A robot's blade must keep its heading while the arm unfolds. A belt inside the upper link does this: it runs from a pulley that stands still on the elbow post to a wheel at the wrist. This is the standing pulley.

- Wrist wheel: 52 teeth. It must turn 1° for every 2° at the elbow.
- Belt: 3GT, 3 mm pitch, 9 mm wide, pulling up to 101 N.
- Post: 8 mm in diameter, with a round-ended key 2 x 2 x 6 mm sunk 1.2 mm into it.
- Flat discs of 28 mm diameter lie against both faces and guide the belt. A nut clamps the stack.
- Play at the teeth shows up at the wafer, so it must be close to none.
- Clean room; 200 a year.

Half the motion means half the teeth: 26, with tips on 24.1 mm. The face is 10.2 mm wide, which gives the belt 0.6 mm on each side between the discs.

Torque is 101 N x 12.4 mm = 1.25 N m. On a 4 mm shaft radius the key carries 313 N over 0.8 x 4 mm, or 98 MPa. 6061-T6 aluminium takes that, and the clamped faces help. A broached keyway reaches 5 mm from the axis, well inside the grooves' floor at 10.9 mm.

Form hobs for this belt are a special purchase. The blank is instead turned oversize to 26.5 mm, and 26 round grooves of 1.8 mm are drilled in it. Then the rim and the flared mouths are milled. The drill has metal all round it, so it doesn't wander, and the grooves fit the belt's round teeth closely. Hard anodising protects them from wear and keeps aluminium dust away from the wafer.

CAD program (CadQuery, mm):

```python
"""Post pulley."""

import math
import cadquery as cq


def polar(r, angle, about=(0, 0)):
    return about[0] + r * math.cos(math.radians(angle)), about[1] + r * math.sin(math.radians(angle))


def direction(a, b):
    """The direction from a to b."""
    return math.degrees(math.atan2(b[1] - a[1], b[0] - a[0]))


COARSE = 3
TOOTH = {COARSE: dict(line=0.381, groove=1.8, sunk=0.25, mouth=3.175 / 2, tip=0.25)}
ELBOW_TEETH = 26


def pitch_radius(teeth, pitch=COARSE):
    return teeth * pitch / (2 * math.pi)


def tip_diameter(teeth, pitch=COARSE):
    return 2 * (pitch_radius(teeth, pitch) - TOOTH[pitch]["line"])


def tooth_form(teeth, pitch=COARSE):
    """How far a groove's centre and its mouth's centre lie from the axis, and the angle from the groove to where a tip's round ends."""
    form, tip = TOOTH[pitch], tip_diameter(teeth, pitch) / 2
    groove, inner = tip - form["sunk"], tip - form["tip"]
    mouth = groove + math.sqrt(form["mouth"] ** 2 - (form["groove"] / 2) ** 2)
    return groove, mouth, math.degrees(math.acos((inner ** 2 + mouth ** 2 - (form["mouth"] + form["tip"]) ** 2) / (2 * inner * mouth)))


KEY_SMALL = (2, 6, 1.2)
SMALL_NUT = (8, 0.75, 13, 4)
ARM_FACE = 10.2
ARM_EDGE = 0.3


def toothed(teeth, pitch=COARSE):
    """A pulley in plan, its first groove on +x: round grooves, with flared mouths and rounded tips."""
    form, tip = TOOTH[pitch], tip_diameter(teeth, pitch) / 2
    groove, mouth, angle = tooth_form(teeth, pitch)
    r, centre = form["groove"] / 2, polar(tip - form["tip"], angle)
    inward = direction(centre, (mouth, 0))
    lip = polar(form["tip"], inward, centre)
    flare = (direction((mouth, 0), (groove, r)) + direction((mouth, 0), lip)) / 2

    # ends and middles of the arcs, by turns
    flank = [
        (groove, r),
        polar(form["mouth"], flare, (mouth, 0)),
        lip,
        polar(form["tip"], (inward + angle) / 2, centre),
        polar(tip, angle),
    ]
    tooth = [(x, -y) for x, y in reversed(flank)] + [(groove - r, 0)] + flank + [polar(tip, 180 / teeth)]
    points = [
        polar(math.hypot(*p), direction((0, 0), p) + i * 360 / teeth)
        for i in range(teeth)
        for p in tooth
    ]
    points.append(points[0])

    plan = cq.Workplane("XY").moveTo(*points[0])
    for middle, end in zip(points[1::2], points[2::2]):
        plan = plan.threePointArc(middle, end)
    return plan.close()


def hub_keyway(bore, key):
    """DIN 6885 keyway on +x: its width, and how far its roof lies from the axis."""
    return key[0], bore / 2 + key[0] - key[2] + 0.2


teeth = ELBOW_TEETH
key = KEY_SMALL
bore = SMALL_NUT[0]

width, roof = hub_keyway(bore, key)
pulley = (
    toothed(teeth)
    .extrude(ARM_FACE)
    .faces(">Z")
    .workplane(origin=(0, 0, 0))
    .hole(bore)
    .edges("%CIRCLE")
    .filter(lambda e: abs(e.radius() - bore / 2) < 0.001)
    .chamfer(ARM_EDGE)
)
keyway = cq.Workplane("XY").box(roof, width, ARM_FACE, centered=(False, True, False))

result = pulley.cut(keyway)
```
